Neighbouring terminal blocks are linked by a comb whose 0.8 x 2 mm pin is pushed down through a copper bar, and this piece must press the pin sideways on the copper at up to 105 °C. Measured from the middle of the 0.8 mm thick bar's underside, the pin's opening runs from x = 0.2 to 2.2, is 2.2 wide and has walls 0.9 deep, with the contact face at x = 2.2; a hole from x = -3.45 to -2.55, 1.35 wide, is free for anchoring. There is 1 mm of room above the bar, and below it a plastic cradle 5.4 mm deep and 3.9 wide between its back and the cover, with a post between x = -2.3 and 0.4 that starts 0.35 mm down. The yearly need is 2,000,000.

There is 2.0 mm in the opening for a 0.8 mm pin, too little for a whole spring, so the working length hangs below the bar as a U round the post. It is stamped and formed from 0.3 mm hard 301 strip, temper +C1900 of EN 10151, and then stress relieved.

One end rises through the anchor hole and bends over the bar's top, which holds the spring up. The other end stands in the pin's opening near the contact face. Its tip slopes 30 degrees away from that face, so the descending pin slides in between and pushes the leg aside.

The U is 3.4 mm wide for force. The ends are 1.2 mm wide, to pass the 1.35 mm hole. The main bend has an inside radius of 1.8 mm and the small ones 1.2 mm, four thicknesses, which hard strip needs. The model shows the spring fitted, with no pin in. It is formed with the main bend 4 degrees wider open, 148 instead of 152, which adds 0.3 mm to the 0.8 mm that the pin pushes the leg. At about 12 N/mm I estimate about 13 N on the pin; this is to be measured. Formed as drawn, the spring would give only about 10 N.

At 13 N and a lever of 4.7 mm the main bend carries 61 N mm, or about 1200 MPa. Ordinary full-hard 301, with a proof stress of 965 MPa, would take a set, hence the harder temper.

The model, in build123d:

```python
"""Jumper spring, drawn as fitted, without a pin.

The origin is the centre of the main bend: x = -0.6 from the middle of the bar, and 3 mm below its underside.
"""

from build123d import *

STRIP_T = 0.3
STRIP_R = 4 * STRIP_T  # the least that hard strip bends round
JUMPER_W = 3.4
JUMPER_TONGUE = 1.2
JUMPER_HEADING = -55
JUMPER_PATH = [(0.4, -35, STRIP_R), (0.6, 14, STRIP_R), (3.2, 152, 1.8), (2.5, 0, 0), (0.5, 44, STRIP_R), (1.45, 0, 0)]


def centre_line(heading, path, thickness):
    """The straights and arcs of a bent strip, about the centre of its largest bend."""
    at, runs = Vector(), []
    with BuildLine(mode=Mode.PRIVATE):
        for length, angle, radius in path:
            runs.append(PolarLine(at, length, heading).edge())
            if angle:
                runs.append(JernArc(runs[-1] @ 1, runs[-1] % 1, radius + thickness / 2, angle).edge())
            at, heading = runs[-1] @ 1, heading + angle
    centre = ShapeList(runs).filter_by(GeomType.CIRCLE).sort_by(SortBy.LENGTH)[-1].arc_center
    return [run.translate(-centre) for run in runs]


def leaf_spring(heading, path, thickness, width, tongue, wide):
    """A bent strip with a narrow tongue at each end; wide picks the runs of full width."""
    runs = centre_line(heading, path, thickness)
    with BuildPart() as spring:
        for edges, across in ((runs, tongue), (runs[wide], width)):
            with BuildSketch(Plane.XZ):
                trace(edges, thickness)
            extrude(amount=across / 2, both=True)
    return spring.part


JUMPER_STRIP = (JUMPER_HEADING, JUMPER_PATH, STRIP_T, JUMPER_W, JUMPER_TONGUE, slice(4, 7))

result = leaf_spring(*JUMPER_STRIP)
```
